Behind a curved infrared window sits a board with three lamps, three phototransistors and two receivers. Stray light between them must be blocked. Datum: centre of the board's front face; x sideways, y toward the window, z up.

- Board: 76 x 18 mm. Lamps and phototransistors lie on opposite sides of z = 0, within x ±36. The receivers sit above z = 0, left and right of x = 0.
- Window's inner face: y 13.25 at the centre, curving back at radius 162.85 and leaning back 1° upward. Clear from z −7.2 to 7.2.
- Two posts run from window to board at x ±22, z 0: Ø4.6 at the board, Ø4.9 at the window. Their spacing may vary by 0.2 mm. The board is screwed to their ends.
- No load except knocks of the bumper that carries it all.
- 100,000 a year.

Light leaks through gaps, so the baffle has to fill the depth between board and window. It is a small black ABS moulding, drawn along the line of sight.

A fin 1.4 mm thick at the board, which its draft thins to 1.1 at the middle of the window, runs along z = 0 from x −36 to 36 and parts the lamps from the phototransistors. A second wall, with the same taper, rises from it at x = 0 to z 7 and parts the two receivers, so each sees its own side.

The front edges follow the window's curve and lean with 0.05 mm to spare. The depth falls from 13.2 in the middle to about 9.2 at the ends.

Two eyes slip over the window's posts. The right one is round, with 0.1 on the diameter, and locates the part. The left one is a slot with 0.3 more to either side, which takes up the posts' scatter. The board closes the stack, so the baffle needs no screw of its own.

The part in FreeCAD (millimetres):

```python
"""Sensor baffle. On the window's posts: a fin between the wall sensors' lamps and their phototransistors, and a divider between the two dock receivers.
Its right eye locates it, and the left one is a slot.
The brief's datum, the centre of the board's front face, lies at (0, 149.6, 54) here; the axes point the same way."""

import FreeCAD as App
import Part
from FreeCAD import Vector
from math import radians, tan

DRAFT = 1.0
FINE_DRAFT = 0.6
PLAY = 0.3
SMALL_BOSS = 4.6
LEDGE = 17
BUMPER_R = 165.3
WINDOW_Z = 45
WINDOW_TOP = 63
BUMPER_FOOT = LEDGE - PLAY
EYE_BOARD_Y = 148
EYE_BOARD_HALF = 38
EYE_SCREW_X = 22
EYE_Z, BAFFLE_WALL = (WINDOW_Z + WINDOW_TOP) / 2, 1.4
PCB = 1.6


def lean(height, draft=DRAFT):
    return height * tan(radians(draft))


def slot_wire(x, y, z, radius):
    """Outline of a slot along x, in the upright plane at y."""
    x0, x1 = x - PLAY, x + PLAY
    return Part.Wire([
        Part.LineSegment(Vector(x0, y, z - radius), Vector(x1, y, z - radius)).toShape(),
        Part.Arc(Vector(x1, y, z - radius), Vector(x1 + radius, y, z), Vector(x1, y, z + radius)).toShape(),
        Part.LineSegment(Vector(x1, y, z + radius), Vector(x0, y, z + radius)).toShape(),
        Part.Arc(Vector(x0, y, z + radius), Vector(x0 - radius, y, z), Vector(x0, y, z - radius)).toShape(),
    ])


def long_post(x, z, diameter, base, tip, draft=FINE_DRAFT):
    """A slot along x that takes up the scatter of the distance between two posts."""
    radius = diameter / 2
    wide = slot_wire(x, base, z, radius + lean(abs(tip - base), draft))
    return Part.makeLoft([wide, slot_wire(x, tip, z, radius)], True, True)


def prism(x0, x1, z0, z1, base, tip, draft=DRAFT):
    """The rectangle at y = base, drawn along y to tip and narrowing by the draft."""
    d = lean(tip - base, draft)
    return Part.makeWedge(x0, base, z0, z0 + d, x0 + d, x1, tip, z1, z1 - d, x1 - d)


def post(x, z, diameter, base, tip, draft=FINE_DRAFT):
    """Round post of that diameter at its tip, widening toward the base."""
    high, radius = abs(tip - base), diameter / 2
    return Part.makeCone(radius + lean(high, draft), radius, high, Vector(x, base, z), Vector(0, tip - base, 0))


def bumper_r(z):
    return BUMPER_R - lean(z - BUMPER_FOOT)


back, half = EYE_BOARD_Y + PCB, BAFFLE_WALL / 2

fin = prism(2 - EYE_BOARD_HALF, EYE_BOARD_HALF - 2, EYE_Z - half, EYE_Z + half, back, BUMPER_R, FINE_DRAFT)
divider = prism(-half, half, EYE_Z, WINDOW_TOP - 2, back, BUMPER_R, FINE_DRAFT)
right_eye = post(EYE_SCREW_X, EYE_Z, SMALL_BOSS + 2.8, back, BUMPER_R)
right_hole = post(EYE_SCREW_X, EYE_Z, SMALL_BOSS + 0.1, BUMPER_R, back)
left_eye = long_post(-EYE_SCREW_X, EYE_Z, SMALL_BOSS + 2.8, back, BUMPER_R)
left_hole = long_post(-EYE_SCREW_X, EYE_Z, SMALL_BOSS + 0.1, BUMPER_R, back)

part = fin.multiFuse([divider, right_eye, left_eye]).removeSplitter()
part = part.cut(right_hole).cut(left_hole)

# The front follows the bumper's wall
bumper = Part.makeCone(bumper_r(WINDOW_Z) - 1.85, bumper_r(WINDOW_TOP) - 1.85, WINDOW_TOP - WINDOW_Z, Vector(0, 0, WINDOW_Z))
result = part.common(bumper).removeSplitter()
Part.show(result)
```
